Design the large gear of a drone's right-angle rotor drive. Heights are from the motor axis, which crosses the upright rotor shaft; all in mm.

- Pinion: acetal, 11 teeth, module 0.3, 20°, shifted by +0.3 module, tip diameter 4.08. It lies between 2.6 and 5.6 from the rotor axis. The reduction is 24 : 11.
- Shaft: a knurled seat 1.6 across, above a collar 2.4 across whose top is at −2.75.
- Upper bush: its flange, 4 across, faces down at 4.6. In flight the gear pushes up against it with up to 0.35 N.
- Housing: 4.7 radius at the gear. The lower bush's flange is at −3.3.

The shaft must keep 0.13 of upward play, and the gears must mesh at both ends of it. Torque reaches 3.1 mN m at the rotor. 400,000 pieces a year.

The gear does two jobs: it takes the torque, and its long hub is the thrust face under the upper bush. PA6 is tough and slides on bronze, and moulding gives the changing tooth form that a crown gear needs.

The 24 teeth stand on a disc 8.8 across, between radii 3.6 and 4.3. At each radius the flank follows the rack that rolls on the pinion there. I shape it for the lifted position, with 0.05 of backlash, because that is where the teeth reach deepest into each other. When the rotor drops by its play, the backlash grows and the teeth still meet. At a radius of 4 the tooth force is 3.1 / 4 = 0.8 N. The flanks lean 32° there, so they also push the gear down, with 0.8 × tan 32° = 0.5 N. That is more than the lift of 0.35 N, so at peak torque the gear can drop and run with the larger backlash. In steady flight at full throttle the torque is 2.1 mN m and the push 2.1 / 4 × tan 32° = 0.33 N, so the lift only just holds the gear up.

The hub is 3.1 across and ends at 4.47, which leaves the 0.13 of play at the drawn size. But PA6 grows by about 0.6% between dry and ordinary room air. Over the 7.2 from the collar to the hub's end that is 0.04, so a gear moulded dry to these sizes would keep only 0.09. The drawn sizes are therefore those of the gear conditioned at 50% humidity. The mould is cut so that the dry gear comes out 0.04 shorter over that length, and the gear is conditioned before it is measured and pressed on. Its bore is 0.04 tight on the knurl. A recess below takes the collar, so pressing the gear down until it stops sets its height.

CAD program (CadQuery, mm):

```python
"""Crown gear. It is pressed down the rotor shaft until the floor of its recess meets the collar. All sizes are those of the gear conditioned at 50% humidity."""

import math
import cadquery as cq


def cos(degrees):
    return math.cos(math.radians(degrees))


MODULE, PINION_TEETH, CROWN_TEETH, PRESSURE, SHIFT, BACKLASH = 0.3, 11, 24, 20, 0.3, 0.05  # the backlash in flight, with the crown gear lifted
RATIO = CROWN_TEETH / PINION_TEETH
CROWN_IN, CROWN_OUT, CROWN_TIP, CROWN_ROOT, CROWN_LOW, CROWN_HUB_D, CROWN_LAND = 3.6, 4.4, -1.55, -2.23, -3.1, 3.1, 0.08
BUSH_FLANGE = 0.4
BUSH_SEAT = {1: 5, -1: -3.7}
END_FLOAT = {1: 0.13, -1: 0.05}  # above the crown gear's hub and under the shaft's collar: lift holds the hub against the upper bush, and the teeth mesh at both ends
GEAR_SEAT_D = 1.6
COLLAR_D = 2.4
COLLAR_T = 0.5
COLLAR_Z = BUSH_SEAT[-1] + BUSH_FLANGE + END_FLOAT[-1]
CROWN_SEAT, CROWN_TOP = COLLAR_Z + COLLAR_T, BUSH_SEAT[1] - BUSH_FLANGE - END_FLOAT[1]
GEAR_TIGHT = 0.04


def mirrored(outline, side, end=1):
    return [(side * x, end * y) for x, y in outline]


def turned(profile, x=0):
    """A body of revolution about the upright through x, from points (radius, z)."""
    return cq.Workplane("XZ", origin=(x, 0, 0)).polyline(profile).close().revolve(360, (0, 0, 0), (0, 1, 0))


def pinion_half_angle(r):
    """Half the angle, in radians, that a pinion tooth fills at radius r."""
    involute = lambda angle: math.tan(angle) - angle
    base, pressure = MODULE * PINION_TEETH / 2 * cos(PRESSURE), math.radians(PRESSURE)
    return (math.pi / 2 + 2 * SHIFT * math.tan(pressure)) / PINION_TEETH + involute(pressure) - involute(math.acos(min(base / r, 1)))


def crown_tooth_section(r):
    """At each radius a crown tooth is the rack tooth that rolls on the pinion there once the rotor has lifted. Its tip drops where it would run to a point."""
    rolling = r / RATIO
    slope = math.tan(math.acos(MODULE * PINION_TEETH / 2 * cos(PRESSURE) / rolling))
    half = math.pi * r / CROWN_TEETH - rolling * pinion_half_angle(rolling) - BACKLASH / 2 - END_FLOAT[1] * slope
    tip = min(CROWN_TIP, (half - CROWN_LAND / 2) / slope - rolling)
    flank = [(half - (z + rolling) * slope, z) for z in (CROWN_ROOT - 0.05, tip)]
    return cq.Workplane("YZ", origin=(r, 0, 0)).polyline(flank + mirrored(flank, -1)[::-1]).close().val()


hub, bore, sunk = CROWN_HUB_D / 2, (GEAR_SEAT_D - GEAR_TIGHT) / 2, COLLAR_D / 2 + 0.06
tooth = cq.Solid.makeLoft([crown_tooth_section(r) for r in (CROWN_IN, (CROWN_IN + CROWN_OUT) / 2, CROWN_OUT - 0.1)])
teeth = (
    cq.Workplane("XY")
    .polarArray(0, 180 / CROWN_TEETH, 360, CROWN_TEETH)
    .eachpoint(lambda loc: tooth.moved(loc))
)
gear = turned([(sunk, CROWN_LOW), (CROWN_OUT, CROWN_LOW), (CROWN_OUT, CROWN_ROOT), (hub + 0.03, CROWN_ROOT), (hub - 0.05, CROWN_TOP),
               (bore, CROWN_TOP), (bore, CROWN_SEAT + 0.25), (bore + 0.15, CROWN_SEAT), (sunk, CROWN_SEAT)])

result = gear.union(teeth)
```
